- Front support of a humanoid's chest, which leans sideways about a fore-and-aft axis.
- Datum: that axis, and the front edge of the chest's floor plate. Heights run up from the axis.
- Bearing on the axis: 25 × 37 × 7 mm, 3 to 10 mm in front of the edge. A 75 mm cap with eight M3 screws on a 67 mm circle closes it from the front.
- Floor plate: 104 mm wide, heights 72 to 86. Two 4 mm dowels stand 4 mm out of its edge, at ±37.5 mm and height 79. Its edge can be tapped.
- Shoulder housings: flat undersides at height 144, from 76 mm outward on each side, with a 2 mm chamfer along their inner edge. Their M5 screws come down at 82.5 and 93 mm, 4.2 mm in front of the edge.
- Load: 303 N·m of bowing torque, held over 129.5 mm between this bearing and one behind.
- One a year.

One bearing low down and two shoulders high up and far apart ask for a Y. The load at the bearing is 303 / 0.1295 = 2.3 kN, and on its 37 × 7 mm seat that is only 9 MPa. So a flat 10 mm plate of aluminium 6061-T6 will do, with its front face level with the bearing's end.

The lower lobe has a radius of 38 mm, just larger than the cap. The arms widen to 212 mm at the tips, whose flat tops carry the shoulder housings. There the M5 screws run down into the plate's thickness. The outer holes are tapped right through, because the tips are thin at that point.

Seven M5 screws in a row pull the plate against the floor's edge, and shallow holes slip over its two dowels.

The plate is milled from both sides, and the tips' holes are drilled in a jig.

The model, in CadQuery:

```python
"""Breastplate. x runs across, y rearward and z up; the chest leans about the y axis, and the floor's front edge lies at y = -52."""

import cadquery as cq

EDGE = 0.5  # lead-in chamfer
H7 = 0.02  # seats of outer rings, and the holes that dowels slip into, over the nominal diameter
PITCH = {2: 0.4, 2.5: 0.45, 3: 0.5, 4: 0.7, 5: 0.8, 6: 1.0, 8: 1.25}
CLEARANCE = {2: 2.4, 2.5: 2.9, 3: 3.4, 4: 4.5, 5: 5.5, 6: 6.6, 8: 9}
COUNTERBORE = {2: 4.3, 2.5: 5.05, 3: 6.1, 4: 7.5, 5: 9.5, 6: 11, 8: 14}

STUB_SEAT = 37 + H7  # ball bearing 6805
FRONT_Y, FRONT_T = -52, 10  # inner face of the front plate
SMALL_DOWEL, DOWEL_PROUD = (4, 12), 4  # two set each plate that carries a roll axis's bearing
WAIST_CAP_D = 75
FLOOR_Z = 72
FLOOR_T = 14
WING_Z = 144
WING_TOP = 163
WING_X = 76
WING_THROUGH = 14  # the outer wing screws' holes are tapped through the tips of breastplate and back plate


def blind_hole(plane, origin, d, depth, core, floor, mouth=0.3):
    """A blind hole that goes down the plane's y axis from its origin, with its pilot drill's point."""
    return (
        cq.Workplane(plane, origin=origin)
        .polyline([
            (0, mouth), (d / 2, mouth), (d / 2, -depth), (core / 2, -depth),
            (core / 2, -floor), (0, -floor - 0.3 * core),
        ])
        .close()
        .revolve(360, (0, 0, 0), (0, 1, 0))
    )


def yoke_outline(hub):
    """The Y of breastplate and back plate."""
    r = 2.1
    side = [(78, 117), (57, 79), (max(42, hub), 35), (hub, 0)]
    other_side = [(-x, z) for x, z in side[::-1]]
    return (
        cq.Workplane("XZ", origin=(0, FRONT_Y, 0))
        .moveTo(-WING_X, WING_TOP)
        .spline([(-44, 141), (0, 133), (44, 141), (WING_X, WING_TOP)], includeCurrent=True)
        .lineTo(WING_X, WING_Z + r)
        .tangentArcPoint((WING_X + r, WING_Z), relative=False)
        .lineTo(106, WING_Z)
        .spline(side, includeCurrent=True)
        .threePointArc((0, -hub), (-hub, 0))
        .spline(other_side[1:] + [(-106, WING_Z)], includeCurrent=True)
        .lineTo(-WING_X - r, WING_Z)
        .tangentArcPoint((-WING_X, WING_Z + r), relative=False)
        .close()
    )


front = cq.Workplane("XZ", origin=(0, FRONT_Y - FRONT_T, 0))
part = yoke_outline(WAIST_CAP_D / 2 + 0.5).extrude(FRONT_T)

# The plate slips over the idler bearing, which then lies between the stub's shoulder and the cap.
part = (
    part.copyWorkplane(front)
    .pushPoints([(0, 0)])
    .hole(STUB_SEAT)
    .edges()
    .filter(lambda e: e.geomType() == "CIRCLE" and abs(e.radius() - STUB_SEAT / 2) < 0.01)
    .chamfer(EDGE)
)
part = part.copyWorkplane(front).polarArray(67 / 2, 0, 360, 8).hole(3)

# Breast row: clearance holes, with their counterbores
row_z = FLOOR_Z + FLOOR_T / 2
part = (
    part.copyWorkplane(front)
    .pushPoints([(15 * k, row_z) for k in range(-3, 4)])
    .cboreHole(CLEARANCE[5], COUNTERBORE[5], 4)
)

# Breast dowels slip into the plate's inner face
dowel_d = SMALL_DOWEL[0] + H7
dowel_depth = DOWEL_PROUD + 0.3
pilot = round(20 * dowel_d - 3.2) / 20
for x in (-37.5, 37.5):
    part = part.cut(blind_hole("XY", (x, FRONT_Y, row_z), dowel_d, dowel_depth, pilot, dowel_depth + 0.7))

# Wing screws: the inner holes are blind, the outer ones go through
wing_y = FRONT_Y - 4.2
grip = WING_TOP - WING_Z - 5.5
tapped = 20 + 1.6 * PITCH[5] - grip
for x in (-82.5, 82.5):
    part = part.cut(blind_hole("XZ", (x, wing_y, WING_Z), 5, tapped, 5 - PITCH[5], tapped + 1.6 * PITCH[5]))
part = part.cut(
    cq.Workplane("XY", origin=(0, 0, WING_Z + 0.3))
    .pushPoints([(-93, wing_y), (93, wing_y)])
    .circle(5 / 2)
    .extrude(-WING_THROUGH - 0.3)
)

result = part
```
